A short axle end is wanted for two joints of a large animatronic figure: the tail's root and the neck. Each joint has one at either end of its turning frame, so a figure takes four and a year 48.

The axle stands square on a 10 mm steel plate of that frame, which may be cut to suit. It runs in a bought bearing whose inner ring has a bore of 35, an outside of 46.1 and a length of 42.9, and is locked by two grub screws. The ring's near end sits 35.6 from the plate's face (at the tail's upper end 2 further out) and must be held from coming closer.

The worst load is an adult hanging on the tail: 6.1 kN across the axle, up to 63 from the plate's face. Movement is slow, at most ±15°. The joint must be taken apart for repair.

The ring's position asks for a shoulder, and the plate for something that centres the axle while it is welded. So this is a turned piece with three steps, from S235, 88.5 long.

A spigot of 30 × 10 fills the plate's thickness. The collar is 42 across and 35.6 long: it sits on the plate, and its end stops the bearing's ring, within the ring's own 46.1. The journal is 34.97, so the ring slides on with 0.03 play and the grub screws lock it; a press fit would make repair hard. It is 42.9 long, exactly the ring's length.

The load bends the root with 6.1 × 63 = 384 N m. Even if the 30 spigot took all of it, without the weld round the collar, the stress would be 384,000 / 2,651 = 145 MPa, against 215 for S235 bar of this thickness. The steps end in 0.5 chamfers as a lead-in. The journal stays masked when the frame is painted.

The model, in build123d:

```python
"""Large stub."""

from collections import namedtuple
from build123d import *

LEG_Y = 320  # middle plane of each hind leg
HIP = Vector(3850, LEG_Y, 2000)  # face of the left hip plate
Section = namedtuple("Section", "w h wall")  # h 0: round; wall 0: solid
CHORD = Section(50, 50, 2)
THICK_40 = Section(40, 40, 3)
FIT = 0.03
Insert = namedtuple("Insert", "bore ball long short wide rim grub end grams")  # UC insert bearing; short: from its middle to the plain end
UC205, UC207 = Insert(25, 52, 34.1, 14.3, 17, 33.7, 6, 5, (105, 86)), Insert(35, 72, 42.9, 17.5, 20, 46.1, 8, 7, (264, 216))
UC209 = Insert(45, 85, 49.2, 19, 22, 56.8, 8, 8, (374, 306))
Unit = namedtuple("Unit", "insert centre length width pitch hole foot top bolt grams slot body", defaults=(0, 0))  # centre: of the insert, over the seating face
UNITS = {
    "UCP207": Unit(UC207, 47.6, 167, 48, 127, 17, 18, 93, 14, 1120, 21, 33),
    "UCP209": Unit(UC209, 54, 190, 54, 146, 17, 20, 106, 14, 1520, 21, 36),
    "UCFL205": Unit(UC205, 16, 130, 68, 99, 16, 14, 27, 14, 430),
    "UCFL207": Unit(UC207, 19, 161, 90, 130, 16, 15, 34, 14, 770),
}
RISE = {name: unit.centre - unit.insert.short + unit.insert.long for name, unit in UNITS.items()}  # a flange unit's height in all
Hub = namedtuple("Hub", "radius thick screw screw_long")
HUBS = {12: Hub(15, 15, 5, 8), 15: Hub(17, 15, 5, 8), 25: Hub(26, 25, 6, 10), 42: Hub(34, 80, 8, 8)}  # of a crank or an arm's boss, by its bore
Motor = namedtuple("Motor", "watts ratio torque box high can long shaft shoulder screw pitch grams")  # 24 V, 1500 rpm, self-locking worm gears
MOTORS = {
    "Neck": Motor(200, 300, 170, 130, 100, 90, 170, 25, 15, 8, 90, 10000),
    "Tail": Motor(200, 200, 125, 130, 100, 90, 170, 25, 15, 8, 90, 10000),  # a 20 m/s wind asks 105 N m of it, 200 N at the tip 200; its peak is 250
    "Arm": Motor(200, 300, 170, 130, 100, 90, 170, 25, 15, 8, 90, 10000),  # the same unit as the neck's; it holds an adult who hangs on a hand
    "Head": Motor(60, 200, 38, 80, 65, 60, 115, 15, 4, 6, 56, 3200),
    "Jaw": Motor(40, 50, 7, 70, 55, 52, 95, 12, 11, 5, 50, 1700),
    "Breathing": Motor(40, 150, 19, 70, 55, 52, 95, 12, 11, 5, 50, 1900),
}
LEVER = 10
TRUSS_Y = 170
LOWER_Z = HIP.Z + THICK_40.h + CHORD.h / 2
FLOOR = LOWER_Z + CHORD.h / 2
OUTSIDE = TRUSS_Y + CHORD.w / 2
TAIL_FLOOR = LOWER_Z - CHORD.h / 2
TAIL_LEVER_Z = FLOOR + MOTORS["Tail"].shoulder + HUBS[25].thick  # top face
COLLAR_35 = TAIL_LEVER_Z - LEVER - TAIL_FLOOR - RISE["UCFL207"]
DECK_Z = 3560
HEAD_LEVER_Z = DECK_Z + MOTORS["Head"].high + MOTORS["Head"].shoulder + HUBS[15].thick
COLLAR_25 = HEAD_LEVER_Z - LEVER - DECK_Z - RISE["UCFL205"]
ARM_LEVER_Y = -OUTSIDE - MOTORS["Arm"].shoulder - HUBS[25].thick  # outer face
ARM_COLLAR = 30
ARM_HUB_Y = 425
BOSS_BORE = 42
BOSS_PLAY = 0.08
BOSS_HUB = 30
END_GAP = 0.3


def spun(*points):
    """A turned piece through the points (radius, z)."""
    with BuildPart() as piece:
        with BuildSketch(Plane.XZ):
            Polygon(*points, align=None)
        revolve(axis=Axis.Z)
    return piece.part


SPIGOTS = {45: 40, 35: 30, 25: 20}  # of a stub axle, by its bearing
ARM_SEAT = ARM_HUB_Y - BOSS_HUB + ARM_LEVER_Y - ARM_COLLAR
STUBS = {
    "Large stub": ((SPIGOTS[35], LEVER), (42, COLLAR_35), (UC207.bore - FIT, UC207.long)),
    "Small stub": ((SPIGOTS[25], LEVER), (32, COLLAR_25), (UC205.bore - FIT, UC205.long)),
    "Arm stub": ((SPIGOTS[45], LEVER), (52, ARM_COLLAR), (UC209.bore - FIT, ARM_SEAT), (BOSS_BORE - BOSS_PLAY, HUBS[BOSS_BORE].thick - END_GAP)),
}
LEAD_IN = 0.5


def stub_profile(name):
    """(radius, z) from the spigot's end to the free end; z is 0 on the plate. Each step ends in a chamfer."""
    (spigot, deep), *steps = STUBS[name]
    points, z = [(spigot / 2 - LEAD_IN, -deep), (spigot / 2, LEAD_IN - deep), (spigot / 2, 0)], 0
    for d, length in steps:
        points += [(d / 2, z), (d / 2, z + length - LEAD_IN), (d / 2 - LEAD_IN, z + length)]
        z += length
    return points


name = "Large stub"

points = stub_profile(name)

result = spun((0, points[0][1]), *points, (0, points[-1][1]))
```
